This gear turns about a short pin whose support gets in its way: the pin stands on a plastic post, and the teeth must run well below the post's top. Heights are from the underside of the teeth.

- Post: 10 mm across, top at 6.0 mm.
- Pinion to be carried, resting on the post: 12 teeth, module 0.5, profile shift +0.4, with its lowest 2.9 mm turned down to 6.3 mm over the teeth. It enters from above.
- Driving gear: 12 teeth, module 0.4, 20°, profile shift +0.45, axis 13.65 mm away. Ratio 4.6:1. Backlash 0.05 mm, shared. Tooth force 60 N.
- On that same axis, an 8.9 mm gear turns from 2.9 mm up, and a 21.9 mm wheel passes over at 9.5 mm.
- Everything may float by 0.2 mm.
- Torque to the pinion: 0.6 N m at stall, reversing.
- 20,000 a year, running in grease.

To bring the teeth down past the post, the wheel becomes a cup turned upside down: teeth round the rim, pinion in the closed end. The bore is 11.5 mm, 0.75 mm clear of the post all round, and 6.1 mm deep, so the closed end stays 0.1 mm off the post and the pinion takes the thrust.

The cup is 15.5 mm outside. That leaves a 2 mm wall and 1.5 mm to the gear beside it. At 8.9 mm high it passes 0.6 mm under the wheel above. Both inner and outer corners have 0.6 mm radii.

There are 55 teeth, 2.3 mm wide, with a profile shift of +0.21 to suit the 13.65 mm centres. At 60 N they bend at about 220 MPa, which quenched and tempered 42CrMo4 takes without later hardening.

It is turned in two set-ups. The 2.8 mm closed end is broached to the pinion's tooth form, tight by 0.03 mm on the tips, and the teeth are hobbed true to that hole.

CAD program (FreeCAD, mm):

```python
"""Second wheel."""

import math
import FreeCAD as App
import Part
from FreeCAD import Vector

LEAD_IN = 0.3
STAGE_2 = dict(module=0.4, pinion=12, wheel=55, pinion_shift=0.45, wheel_shift=0.21)
STAGE_3 = dict(module=0.5, pinion=12, wheel=43, pinion_shift=0.4, wheel_shift=-0.6)
PRESSURE_ANGLE = 20
BACKLASH = 0.05  # in each mesh, half off each gear; with the play of the bores, the output has 0.65 degrees of lost motion
BUSH_L = 3
LOW_BUSH_Z = 32
STEEL_PRESS = 0.03
FACE_GAP = 0.6
THRUST = 0.1  # a pinion stands this far out of its wheel and takes the end thrust
WHEEL_1_T = 1.5
WHEEL_2_T, CUP_D, CUP_BORE, CUP_FLOOR, CUP_ROOT_R, SPIGOT_2_D = 2.3, 15.5, 11.5, 2.8, 0.6, 6.3
OUTPUT_T = 6
GEAR_1_Z = LOW_BUSH_Z + BUSH_L
WHEEL_2_Z = GEAR_1_Z + THRUST + WHEEL_1_T + FACE_GAP
PINION_3_Z = WHEEL_2_Z + WHEEL_2_T + FACE_GAP
OUTPUT_TOP = PINION_3_Z + OUTPUT_T
WHEEL_3_Z = OUTPUT_TOP + FACE_GAP
CUP_H = WHEEL_3_Z - FACE_GAP - WHEEL_2_Z
CUP_DEPTH = CUP_H - CUP_FLOOR


def polar(radius, degrees):
    return Vector(radius * math.cos(math.radians(degrees)), radius * math.sin(math.radians(degrees)), 0)


def cone(d0, z0, d1, z1):
    """A cone about the z axis, d0 across at z0 and d1 at z1."""
    (z0, d0), (z1, d1) = sorted([(z0, d0), (z1, d1)])
    return Part.makeCone(d0 / 2, d1 / 2, z1 - z0, Vector(0, 0, z0))


def rod(d, z0, z1):
    return Part.makeCylinder(d / 2, abs(z1 - z0), Vector(0, 0, min(z0, z1)))


def seat(part, d, mouth, floor, lead=LEAD_IN):
    """Cut a straight bore with a lead-in at its mouth."""
    part = part.cut(rod(d, mouth, floor))
    return part.cut(cone(d + 2 * lead, mouth, d, mouth + math.copysign(lead, floor - mouth)))


def circles(part, d, z):
    """The part's circular edges, d across at height z."""
    return [e for e in part.Edges if isinstance(e.Curve, Part.Circle)
            and abs(e.Curve.Radius - d / 2) < 1e-6 and abs(e.CenterOfMass.z - z) < 1e-6]


def tip_d(stage, which):
    return stage["module"] * (stage[which] + 2 + 2 * stage[which + "_shift"])


def root_d(stage, which):
    return stage["module"] * (stage[which] - 2.5 + 2 * stage[which + "_shift"])


def half_tooth(stage, which, radius):
    """Half the angle that an involute tooth spans at that radius."""
    module, teeth, angle = stage["module"], stage[which], math.radians(PRESSURE_ANGLE)
    thickness = module * (math.pi / 2 + 2 * stage[which + "_shift"] * math.tan(angle)) - BACKLASH / 2
    roll = math.acos(min(module * teeth / 2 * math.cos(angle) / radius, 1))
    return math.degrees(thickness / (module * teeth) + math.tan(angle) - angle - math.tan(roll) + roll)


def spline(points):
    curve = Part.BSplineCurve()
    curve.interpolate(points)
    return curve


def ring_of(tooth, teeth):
    """The face inside one tooth's edges, repeated all round."""
    edges = [curve.toShape() for curve in tooth]
    return Part.Face(Part.Wire([edge.rotated(Vector(0, 0, 0), Vector(0, 0, 1), k * 360 / teeth)
                                for k in range(teeth) for edge in edges]))


def gear_outline(stage, which):
    """An involute spur gear with a tooth on +x."""
    root, tip, pitch = root_d(stage, which) / 2, tip_d(stage, which) / 2, 360 / stage[which]
    flank = [(r, half_tooth(stage, which, r)) for r in (root + (tip - root) * k / 6 for k in range(7))]
    rising, falling = [polar(r, -a) for r, a in flank], [polar(r, a) for r, a in reversed(flank)]
    tooth = [
        spline(rising),
        Part.Arc(rising[-1], Vector(tip, 0, 0), falling[0]),
        spline(falling),
        Part.Arc(falling[-1], polar(root, pitch / 2), polar(root, pitch - flank[0][1])),
    ]
    return ring_of(tooth, stage[which])


def toothed(teeth, inner_r, inner_half, outer_r, outer_half):
    """Straight-flanked teeth between two circles, one on +x; the halves are angles."""
    tooth = [
        Part.LineSegment(polar(inner_r, -inner_half), polar(outer_r, -outer_half)),
        Part.Arc(polar(outer_r, -outer_half), Vector(outer_r, 0, 0), polar(outer_r, outer_half)),
        Part.LineSegment(polar(outer_r, outer_half), polar(inner_r, inner_half)),
        Part.Arc(polar(inner_r, inner_half), polar(inner_r, 180 / teeth), polar(inner_r, 360 / teeth - inner_half)),
    ]
    return ring_of(tooth, teeth)


def keyed_hole(stage, spigot_d):
    """A wheel's hole for its pinion's turned-down teeth."""
    inner, outer = root_d(stage, "pinion") / 2 + 0.3 * stage["module"], (spigot_d - STEEL_PRESS) / 2
    return stage["pinion"], inner, half_tooth(stage, "pinion", inner) + 0.8, outer, half_tooth(stage, "pinion", outer) + 0.8


def keyed_cut(part, hole, mouth, z1):
    """Cut a keyed hole, with a lead-in at its mouth."""
    _, inner, _, outer, _ = hole
    profile = toothed(*hole).translated(Vector(0, 0, min(mouth, z1)))
    part = part.cut(profile.extrude(Vector(0, 0, abs(z1 - mouth))))
    return part.cut(cone(2 * outer + 0.4, mouth, 2 * inner - 0.4, mouth + math.copysign(outer - inner + 0.4, z1 - mouth)))


def make_second_wheel():
    # A cup that hangs over the plastic post; z = 0 is the underside of the teeth
    wheel = gear_outline(STAGE_2, "wheel").extrude(Vector(0, 0, WHEEL_2_T))
    wheel = wheel.fuse(rod(CUP_D, WHEEL_2_T, CUP_H))
    wheel = wheel.makeFillet(CUP_ROOT_R, circles(wheel, CUP_D, WHEEL_2_T))
    wheel = wheel.makeChamfer(0.5, circles(wheel, CUP_D, CUP_H))
    wheel = seat(wheel, CUP_BORE, 0, CUP_DEPTH)
    wheel = wheel.makeFillet(CUP_ROOT_R, circles(wheel, CUP_BORE, CUP_DEPTH))
    return keyed_cut(wheel, keyed_hole(STAGE_3, SPIGOT_2_D), CUP_H, CUP_DEPTH)


result = make_second_wheel()
Part.show(result)
```
